Design the plate that joins a lift's gearmotor to the wall of its base. The motor must come off for service and go back in line with the screw without being set again.

From the motor's axis:

- Reducer in front: spigot 80 mm, four M10 threads on a 100 circle at 45 degrees. Reducer and motor are up to 130 mm square ahead of that face.
- Wall behind: M8 threads at 172 x 48 mm, two 8 mm dowels 172 apart on the horizontal, and four 18 mm holes in line with the M10 threads.
- A 65 mm coupling reaches into the plate.

Torque is 105 N m. The gearmotor weighs 15 kg and hangs about 150 mm ahead of the wall. Dry, inside covers. 300 a year.

The M10 screws must go in from the back, since the reducer covers its own threads. The motor is therefore bolted to this plate on the bench, and the screw heads then sink into the wall's 18 mm holes.

The plate is held from the front by four M8 screws. Their heads start 79 mm from the axis, outside the 130 mm square, so a key reaches them with the motor in place. That makes the plate 196 mm wide; 116 mm of height covers the M10 circle.

The 80 mm bore centres the reducer and clears the coupling. The two 8 mm dowels bring the plate back to the same place and take the torque, about 610 N each. One stands in a reamed hole, and the other in a slot 8 mm wide and 10 mm long that points at the first. Two round holes would bind: an H7 hole leaves an m6 dowel 0.009 mm at most, while 30 degrees of warming stretches the aluminium 0.06 mm more than the steel wall over the 172 mm. The slot leaves its dowel 1 mm each way along that line, and still takes its share of the torque.

Loads are small and nothing is welded, so 12 mm 6061-T6 will do. It is laser cut, then bored and slotted in one setting.

CAD program (build123d, mm):

```python
"""Motor adapter, drawn lying flat with the motor's axis on z: the reducer's face is at z = 0, the wall's at z = 12."""

import math
from collections import namedtuple
from functools import cache
from build123d import *

DOWN = (0, 0, -1)
SIDES = (-1, 1)
CUT = Mode.SUBTRACT
PITCH = {3: 0.5, 4: 0.7, 5: 0.8, 6: 1.0, 8: 1.25, 10: 1.5, 12: 1.75}
CLEAR = {3: 3.4, 4: 4.5, 5: 5.5, 6: 6.6, 8: 9, 10: 11}
Holes = namedtuple("Holes", "at d depth kind along blind sink pitch", defaults=("plain", DOWN, False, 0, 0))


def level(points, z):
    return [(x, y, z) for x, y in points]


def pairs(*points):
    """Points on the left and on the right."""
    return [(side * p[0], *p[1:]) for p in points for side in SIDES]


def polar(r, angle, centre=(0, 0)):
    return centre[0] + r * math.cos(math.radians(angle)), centre[1] + r * math.sin(math.radians(angle))


def circle_of(count, pcd, start=0, centre=(0, 0)):
    return [polar(pcd / 2, start + 360 * k / count, centre) for k in range(count)]


def corners(width, length, centre=(0, 0)):
    return [(centre[0] + a * width / 2, centre[1] + b * length / 2) for a in SIDES for b in SIDES]


BAR = 20
ADAPTER_T = 12
DOWEL_SLOT = (10, 8)  # of two dowels, one stands in a reamed hole and the other in a slot that points at it


def dowel_slot(mouth, depth):
    """Sinks a slot under a plane, along its x."""
    with BuildSketch(mouth, mode=Mode.PRIVATE) as slot:
        SlotOverall(*DOWEL_SLOT)
    return extrude(slot.sketch, -depth, mode=CUT)


def profile(points):
    """A flat face through corners (u, v) or (u, v, radius)."""
    turn = sum(a[0] * b[1] - a[1] * b[0] for a, b in zip(points, [*points[1:], points[0]]))
    with BuildSketch(mode=Mode.PRIVATE) as outline:
        Polygon(*[p[:2] for p in (points if turn > 0 else points[::-1])], align=None)
        for u, v, radius in (p for p in points if len(p) > 2):
            fillet(outline.vertices().sort_by_distance((u, v, 0))[0], radius)
    return outline.face()


def turned(points, mode=Mode.ADD):
    """A body of revolution about z through (diameter, z)."""
    return revolve(Plane.XZ * profile([(d / 2, z) for d, z in points]), Axis.Z, mode=mode)


def symmetric(half):
    return [*half, *[(-p[0], *p[1:]) for p in reversed(half)]]


def drill(rows):
    """Cuts rows of holes. A blind thread has three pitches of core hole beyond it."""
    cutters = []
    for row in rows:
        side = [(row.sink, 0), (row.d, (row.sink - row.d) / 2)] if row.sink else [(row.d, 0)]
        side.append((row.d, row.depth))
        if row.kind == "tap" and row.blind:
            side += [(row.d - PITCH[row.d], row.depth), (row.d - PITCH[row.d], row.depth + 3 * PITCH[row.d])]
        cutter = turned([(0, 0), *side, (0, side[-1][1])], Mode.PRIVATE)
        cutters += [Plane(p, z_dir=row.along).location * cutter for p in row.at]
    if cutters:
        add(cutters, mode=CUT)


def plate(outline, t, holes=(), windows=()):
    with BuildPart() as flat:
        with BuildSketch():
            add(outline if isinstance(outline, Face) else profile(outline))
            for window in windows:
                add(profile(window), mode=CUT)
        extrude(amount=t)
        drill(holes)
    return flat.part


def bores(d, *points, t=BAR):
    return Holes(level(points, t), d, t, "ream", sink=d + 1)


LIFT_SCREWS = circle_of(4, 100, 45)
ADAPTER_SCREWS, ADAPTER_DOWELS = corners(172, 48), pairs((86, 0))
ADAPTER_HOLES = [bores(80, (0, 0), t=ADAPTER_T), Holes(level(LIFT_SCREWS, ADAPTER_T), CLEAR[10], ADAPTER_T), Holes(level(ADAPTER_SCREWS, ADAPTER_T), CLEAR[8], ADAPTER_T),
                 bores(8, ADAPTER_DOWELS[0], t=ADAPTER_T)]
ADAPTER_SLOT = Plane((*ADAPTER_DOWELS[1], ADAPTER_T), x_dir=(1, 0, 0), z_dir=(0, 0, 1))


@cache
def make_motor_adapter():
    with BuildPart() as adapter:
        add(plate(symmetric([(40, -58, 20), (98, -34, 10), (98, 34, 10), (40, 58, 20)]), ADAPTER_T, ADAPTER_HOLES))
        dowel_slot(ADAPTER_SLOT, ADAPTER_T)
    return adapter.part


result = make_motor_adapter()
```
